- Job: keeps a swivel ball in its socket, sets how stiffly a shower head turns, and stops its tilt at 20° every way. Datum: the ball's centre; the head is ahead.
- Socket: front face 2 mm ahead, 27 mm across; female thread M22 × 0.75, 5.2 mm deep; floor 9.5 mm behind.
- A set screw bears on a 20.9 mm round, 6.9 mm behind.
- Inside: a bearing ring, 18.4 mm outside, whose front must be held 6.2 mm ahead, and an 18.4 mm rubber seat behind the ball.
- The ball's stem is 10 mm across; a 14.8 mm collar on it must pass through.
- At full tilt the head comes down to 9.8 mm ahead, over the 27 mm round.
- Must advance 0.5 mm later, to follow wear.
- Loads: thrust up to 115 N; 8.1 N m from a knock on the tilted head.
- Visible, polished nickel; 20,000 a year.

The visible collar continues the socket's 27 mm round, so I turn the nut from CW617N brass bar, mill two flats 24 mm apart for setting it, then polish and plate.

The mouth is the stop. I shape it as the cone that the stem's side sweeps at 20°, so the stem lies along a line and doesn't strike an edge. It opens from 15.2 to 16.8 mm, and its narrow end still passes the collar.

An 18.6 mm bore takes the ring and seat, with a shoulder 6.2 mm ahead of the ball's centre. The nose reaches 8.9 mm behind it, 0.6 mm off the floor, and the collar starts 0.5 mm off the socket's face. That is the room for take-up, with metal touching only at the end of it.

The wall is thinnest, 1.15 mm, between bore and nose. Its section modulus is 334 mm³, so 8.1 N m gives 24 MPa. The collar ends 8.5 mm ahead, clear of the head, with a 1.5 mm round.

CAD program (OpenSCAD, mm):

```openscad
/*
Ball nut, built about z, which points ahead.

z = 0 is the back face of the nut's collar, 2.5 mm ahead of the ball's centre.
The _AT and _END stations count from the socket's floor.
*/

$fn = 96;

BREAK = 0.3;
SEAM_AT = 11.5;
NUT_END = 18;
PIVOT_AT = 9.5;
FLOOR_AT = 0;
TAKE_UP = 0.5;  // the open seam: the nut is set for 10 to 15 N at the head's edge, and can follow wear by this much
NUT_AT = SEAM_AT + TAKE_UP;
TILT = 20;
STEM_D = 10;
RING_H = 3;
RING_Z = 3.2;
NECK_D = 27;
NUT_ROUND = 1.5;
NUT_THREAD = 22;
NUT_THREAD_L = 6.3;
NUT_RELIEF = 1.5;
// nose that the set screw locks, tightened to 0.1 N m
NOSE_D = 20.9;
NOSE_GAP = TAKE_UP + 0.1;
NUT_BORE = 18.6;
// spanner flats
FLATS_AF = 24;
FLATS_L = 4.5;
NUT_H = NUT_END - NUT_AT;
NUT_LEAD = (NUT_THREAD - NOSE_D) / 2;
NOSE_L = NUT_AT - FLOOR_AT - NOSE_GAP;
NUT_SHOULDER = PIVOT_AT + RING_Z + RING_H - NUT_AT;
eps = 0.01;

// Diameter of the nut's mouth at its height z: the cone on which the stem lies at full tilt.
function mouth_d(z) = STEM_D / cos(TILT) + 2 * (NUT_AT + z - PIVOT_AT) * tan(TILT);

module nut() {
    mouth_break_z = NUT_H - BREAK * cos(TILT);

    neck = [
        [NECK_D / 2 - BREAK, 0],
        [NECK_D / 2, BREAK],
        for (i = [0 : $fn / 4])
            let (a = i * 360 / $fn)
            [NECK_D / 2 - NUT_ROUND + NUT_ROUND * cos(a),
             NUT_H - NUT_ROUND + NUT_ROUND * sin(a)]
    ];
    nose = [
        [NOSE_D / 2 - BREAK, -NOSE_L],
        [NOSE_D / 2, -NOSE_L + BREAK]
    ];
    thread = [
        [NOSE_D / 2, -NUT_THREAD_L],
        [NUT_THREAD / 2, -NUT_THREAD_L + NUT_LEAD],
        [NUT_THREAD / 2, -NUT_RELIEF],
        [NOSE_D / 2, -NUT_RELIEF],
        [NOSE_D / 2, 0]
    ];
    bore = [
        [NUT_BORE / 2, NUT_SHOULDER],
        [NUT_BORE / 2, -NOSE_L + BREAK],
        [NUT_BORE / 2 + BREAK, -NOSE_L]
    ];
    mouth = [
        [mouth_d(NUT_H) / 2 + BREAK, NUT_H],
        [mouth_d(mouth_break_z) / 2, mouth_break_z],
        [mouth_d(NUT_SHOULDER) / 2, NUT_SHOULDER]
    ];

    rotate_extrude()
        polygon(concat(nose, thread, neck, mouth, bore));
}

// What two spanner flats take off the neck.
module caps() {
    for (side = [-1, 1])
        translate([-NECK_D, side * (FLATS_AF + NECK_D) / 2 - NECK_D / 2, NUT_H - FLATS_L])
            cube([2 * NECK_D, NECK_D, FLATS_L + eps]);
}

difference() {
    nut();
    caps();
}
```
